Four equal posts hold the upper plate of a workpiece fixture 102 mm above the lower one, on a table that turns and stops quickly. They stand 93 and 62 mm from the table's axis in the two directions. Both plates are 8 mm thick and have a countersunk hole for an M6 × 20 screw on each post's axis. Together the posts carry a 40 kg part, so 100 N each, and at the table's peak torque of 204 N m each is pushed sideways with about 460 N. Parts may be oily and hands touch the posts daily. 400 a year.

The sideways push settles the diameter. With both ends held, 460 N over 102 mm bends each end with 460 × 51 = 23,500 N mm. A 14 mm round with an M6 hole in it has a section modulus of 260 mm³, so the stress is 90 MPa, well within stainless steel 303.

That steel also turns cleanly and needs no coating where oil and hands reach it. The post is cut from bright bar, so only the ends are machined: faced to 102 mm, chamfered 0.5 mm, drilled and tapped. All four must have the same length, or the upper plate tilts.

The M6 threads are 14 mm deep. A 20 mm screw has 12 mm left below its plate, so it never bottoms.

At a full peak stop one edge of an end face may just begin to lift. I accept that, because the edge closes again after the stop and the end can't slide meanwhile: at a friction of 0.1, 460 N needs 4.6 kN of clamping, and a tight M6 screw gives about twice that. Slimness gains no view, as the part stands above the posts.

CAD program (FreeCAD, mm):

```python
"""Fixture post."""

import FreeCAD as App
import Part
from FreeCAD import Vector

PITCH = {2.5: 0.45, 3: 0.5, 4: 0.7, 5: 0.8, 6: 1, 8: 1.25, 10: 1.5, 12: 1.75}
LEAD_IN = 0.5
POST_D = 14
POST_L = 102


def tap(place, direction, size, depth):
    """A blind thread, with three pitches of core hole and the drill's point below it."""
    core, floor = round(size - PITCH[size] + 0.01, 1), depth + 3 * PITCH[size]
    thread = Part.makeCylinder(size / 2, depth, place, direction)
    drill = Part.makeCylinder(core / 2, floor - depth, place + direction * depth, direction)
    point = Part.makeCone(core / 2, 0.01 / 2, 0.18 * core, place + direction * floor, direction)
    return thread.multiFuse([drill, point])


up, down = Vector(0, 0, 1), Vector(0, 0, -1)
top = Vector(0, 0, POST_L)

radius, end_radius = POST_D / 2, (POST_D - 1) / 2
post = Part.makeCylinder(radius, POST_L - 2 * LEAD_IN, Vector(0, 0, LEAD_IN))
post = post.multiFuse([
    Part.makeCone(end_radius, radius, LEAD_IN),
    Part.makeCone(end_radius, radius, LEAD_IN, top, down),
])

post = post.cut(tap(top, down, 6, 14))
post = post.cut(tap(Vector(0, 0, 0), up, 6, 14))

result = post.removeSplitter()
Part.show(result)
```
